This is the last, innermost section of a model crane's telescopic boom. It slides 89 mm out of a six-sided tube that measures 15.2 mm wide and 29.9 mm high inside, over sharp points. Brass pads 0.2 mm thick guide it on the four sloping faces, at its tail and in the outer tube's mouth.

With the boom closed, its front end stands 10.5 mm ahead of the outer tube's mouth at the top and 2.9 mm at the bottom. A cast tip on the front end carries the hook; allow for 3 kg there with the section fully out and level. It gets wet and gritty. Yearly need: 300.

The section has to match its guide, so it is a hexagon too: 14.7 mm wide, 0.25 mm smaller than the outer tube on every face. That leaves 0.05 mm over the pads, which are dressed to fit.

I laser-cut a blank from 0.8 mm stainless 304, form it round a six-sided mandrel and close it with one weld. The seam runs along an upright flank, because the pads slide on the sloping faces.

The top is 149 mm long and the bottom 124 mm, with a slanted tail between. Fully out, 49 mm stays inside at the top and 32 mm at the bottom. The top matters more, since a hanging load presses the tail upwards: 2.8 N m over about 48 mm between pads gives 59 N.

That moment bends the tube at only about 8 MPa, so strength doesn't set the wall. The front end is cut square for the tip.

The model, in OpenSCAD:

```openscad
/*
Third extension: section 3 of the boom. Section 2 is the tube it slides in, section 0 the outermost tube, called the outer boom.

x runs forward along the boom and z up, from the middle of the pin that the whole boom swings on. The tube's centre line
lies at y = 36, z = 14.5 and its front end at x = 137; with the boom closed, section 2 ends at x = 126.5 at the top and 134.1 at the bottom.
*/

$fn = 96;

LUG_T = 2.5;
BOOM_Y = 36;
BOOM_Z = 14.5;
HEX_HALF = 10.5;
HEX_APEX = 18.3;
HEX_T = 0.8;
HEX_GAP = 0.25;
HEX_R = 1;
LUG_X0 = 103;
LUG_STEP = 10.5;
TIP_X = LUG_X0 + 3 * LUG_STEP;

// The boom's six-sided section, inset from the outside of the outer boom.
module hex_outline(inset, r = HEX_R + HEX_T) {
    half = HEX_HALF - inset;
    apex = HEX_APEX - inset / cos(30);
    flank = apex - half * tan(30);
    translate([BOOM_Y, BOOM_Z])
        offset(r = r) offset(delta = -r)
            polygon([[0, -apex], [half, -flank], [half, flank], [0, apex], [-half, flank], [-half, -flank]]);
}

function inset(k) = k * (HEX_T + HEX_GAP);

k = 3;

// Where the top and the keel of section k begin.
top = -18 + 2 * k;
keel = 7 + 2 * k;
slant = 11 - 0.65 * k;

module tube() {
    intersection() {
        translate([top - 1, 0, 0])
            rotate([90, 0, 90])
                linear_extrude(170)
                    difference() {
                        hex_outline(inset(k));
                        hex_outline(inset(k) + HEX_T, HEX_R);
                    }
        // The side view, in (x, z)
        translate([0, 60, 0])
            rotate([90, 0, 0])
                linear_extrude(60)
                    polygon([
                        [keel, -15], [TIP_X + LUG_T, -15], [TIP_X + LUG_T, 70],
                        [top, 70], [top, BOOM_Z + slant], [keel, BOOM_Z - slant]
                    ]);
    }
}

tube();
```
